- Carries the little finger's air bellows on a rehabilitation glove, and turns its push into a curl.
- Datum: the base end, y toward the fingertip.
- The bellows has folds of 19 mm diameter at y = 10 to 25, 32.5 to 43.5, 51 to 62, 69.5 to 80.5, 88 to 99 and 106.5 to 121.5. Between them it is plain, 11 mm in diameter.
- An air inlet of 13 mm diameter fills y = 0 to 7; a cap of 11 mm diameter ends at y = 132.
- Thrust: up to 13.4 N, which must give at least 0.18 N m about the part's bending line.
- It bends by 180° toward the palm, some 440,000 times. Suction opens the finger again: the bellows then pulls with up to 13.4 N, and can bend the part back by 65°.
- It is glued to cloth: up to y = 47 to the back of the hand, which turns down 9 mm outward of the part's middle, and from there to a finger 27 mm wide. The next finger's actuator runs 22 mm away at the base.
- 20,000 a year.

The part must bend but not stretch, since any stretch would turn curl into length. A TPU strip of 18 x 1.2 mm does this: 13.4 N puts 0.6 MPa in it. Suction presses it as hard, but its longest free length, 15 mm, would buckle only at 17 N even with hinged ends (modulus 150 MPa). Seven arches stand on the strip, one at each plain length of the bellows.

The bellows' axis is 16 mm up, 15.4 mm above the strip's middle, which gives 13.4 x 0.0154 = 0.21 N m.

All arches are moulded with the strip. One core rod forms their bores, 13.1 mm at the inlet and 11.1 mm beyond, and draws out at the base. The step between them stops the inlet. The tip is closed by a 3 mm wall.

The folds can't pass the bores, so six arches have a 0.5 mm slit in the crown. They are spread to take the necks from above, and close on the cement. Two pockets from below core out each arch under its bore, and 0.8 mm fillets ease the strip's bend at their feet.

The part in build123d (millimetres):

```python
"""Little spine."""

import math
from collections import namedtuple
from build123d import *

AHEAD = (Align.CENTER, Align.MIN)
DRAFT = 1
BELLOWS_Z = 16
NECK_D = 11
SECTION_L = {"Short": 11, "Long": 15}
STRIP_W, STRIP_T, STRIP_FILLET = 18, 1.2, 0.8
MOUNT_W, MOUNT_L, MOUNT_ROUND = 17.5, 7.5, 1
MOUNT_WALL, RING_WALL, MOUNT_CORED = 2, 2.5, 10.5  # two pockets from below, up to the ring round the neck
CROWN_SLIT = 0.5  # every arch but the tip's is spread here to take its neck from above, and springs shut on the cement
BASE_L = {"Short": 10, "Long": 16.5}
TIP_L, TIP_ROUND, TIP_WALL = 13.5, 3, 3
CEMENT_PLAY, LEAD_IN = 0.1, 0.4
NIPPLE_D = 13
NIPPLE_L = 7
Actuator = namedtuple("Actuator", "base sections")
ACTUATORS = {
    "Long": Actuator("Long", ("Long", "Short", "Short", "Short", "Short", "Long", "Long")),
    "Little": Actuator("Short", ("Long", "Short", "Short", "Short", "Short", "Long")),
    "Thumb": Actuator("Short", ("Short", "Long", "Short", "Short", "Long")),
}


def lean(height, angle=DRAFT):
    return height * math.tan(math.radians(angle))


def station(kind, section):
    """Where a section's folds begin."""
    base, sections = ACTUATORS[kind]
    return BASE_L[base] + sum(SECTION_L[size] + MOUNT_L for size in sections[:section])


def inlet(kind):
    """Where the nipple begins: in a long first arch, the tube reaches in to it."""
    return station(kind, 0) - BASE_L["Short"]


def spine_length(kind):
    return station(kind, len(ACTUATORS[kind].sections)) - MOUNT_L + TIP_L


def turned(*profile):
    """A body of revolution about z, from (radius, z) corners."""
    with BuildPart() as part:
        with BuildSketch(Plane.XZ):
            Polygon(*profile, align=None)
        revolve(axis=Axis.Z)
    return part.part


def along_finger(*profile):
    """The same about the bellows' axis, from (radius, y) corners."""
    return Pos(0, 0, BELLOWS_Z) * Rot(-90, 0, 0) * turned(*profile)


def arch(length, nose=MOUNT_ROUND):
    """An arch before its bore."""
    shoulder = MOUNT_W / 2 - lean(BELLOWS_Z)
    with BuildPart() as part:
        with BuildSketch(Plane.XZ):
            with BuildLine():
                side = Line((MOUNT_W / 2, 0), (shoulder, BELLOWS_Z))
                TangentArc(side @ 1, (-shoulder, BELLOWS_Z), tangent=side % 1)
                Polyline((-shoulder, BELLOWS_Z), (-MOUNT_W / 2, 0), side @ 0)
            make_face()
        extrude(amount=length, dir=(0, 1, 0))
        with BuildSketch(Plane.YZ):
            Trapezoid(length, BELLOWS_Z + MOUNT_W, 90 - DRAFT, align=Align.MIN)
        extrude(amount=MOUNT_W, both=True, mode=Mode.INTERSECT)
        for end, radius in ((0, MOUNT_ROUND), (-1, nose)):
            fillet(part.faces().sort_by(Axis.Y)[end].edges().sort_by(Axis.Z)[1:], radius)
    return part.part


def spine_bore(kind):
    """The seats of nipple and necks, in line, blind in the tip."""
    cap, neck, end = (NIPPLE_D + CEMENT_PLAY) / 2, (NECK_D + CEMENT_PLAY) / 2, spine_length(kind) - TIP_WALL
    shoulder = inlet(kind) + NIPPLE_L
    return along_finger((0, 0), (cap + LEAD_IN, 0), (cap, LEAD_IN), (cap, shoulder), (neck, shoulder), (neck, end), (0, end))


def arch_spans(kind):
    """Where each arch begins, and its length."""
    between = [(station(kind, k) - MOUNT_L, MOUNT_L) for k in range(1, len(ACTUATORS[kind].sections))]
    return [(0, station(kind, 0)), *between, (spine_length(kind) - TIP_L, TIP_L)]


kind = "Little"

length, spans = spine_length(kind), arch_spans(kind)
with BuildPart() as part:
    with BuildSketch():
        with Locations((0, length / 2)):
            Rectangle(2 * STRIP_W, 2 * length)
    extrude(amount=STRIP_T)
    for start, span in spans:
        with Locations((0, start)):
            add(arch(span, TIP_ROUND if span == TIP_L else MOUNT_ROUND))
    fillet([edge for foot in part.faces().filter_by(Plane.XY).sort_by(Axis.Z)[-1].inner_wires() for edge in foot.edges()], STRIP_FILLET)
    with BuildSketch() as strip:
        with Locations((0, length / 2)):
            Rectangle(STRIP_W, length + STRIP_W - MOUNT_W)
        for end, radius in ((0, MOUNT_ROUND), (-1, TIP_ROUND)):
            fillet(strip.vertices().group_by(Axis.Y)[end], radius)
    extrude(amount=2 * BELLOWS_Z, mode=Mode.INTERSECT)
    with BuildPart(mode=Mode.SUBTRACT):
        with BuildSketch():
            for start, span in spans:
                with Locations((0, start + span / 2)), GridLocations((MOUNT_W - MOUNT_WALL) / 2, 0, 2, 1):
                    RectangleRounded((MOUNT_W - 3 * MOUNT_WALL) / 2, span - 2 * MOUNT_WALL, MOUNT_ROUND)
        extrude(amount=MOUNT_CORED, taper=2 * DRAFT)
        add(along_finger((0, 0), (NECK_D / 2 + RING_WALL, 0), (NECK_D / 2 + RING_WALL, length), (0, length)), mode=Mode.SUBTRACT)
    add(spine_bore(kind), mode=Mode.SUBTRACT)
    with BuildSketch(Plane.XY.offset(BELLOWS_Z + NECK_D / 2)):
        Rectangle(CROWN_SLIT, length - TIP_L - MOUNT_L, align=AHEAD)
    extrude(amount=NECK_D / 2, taper=-DRAFT, mode=Mode.SUBTRACT)

result = part.part
```
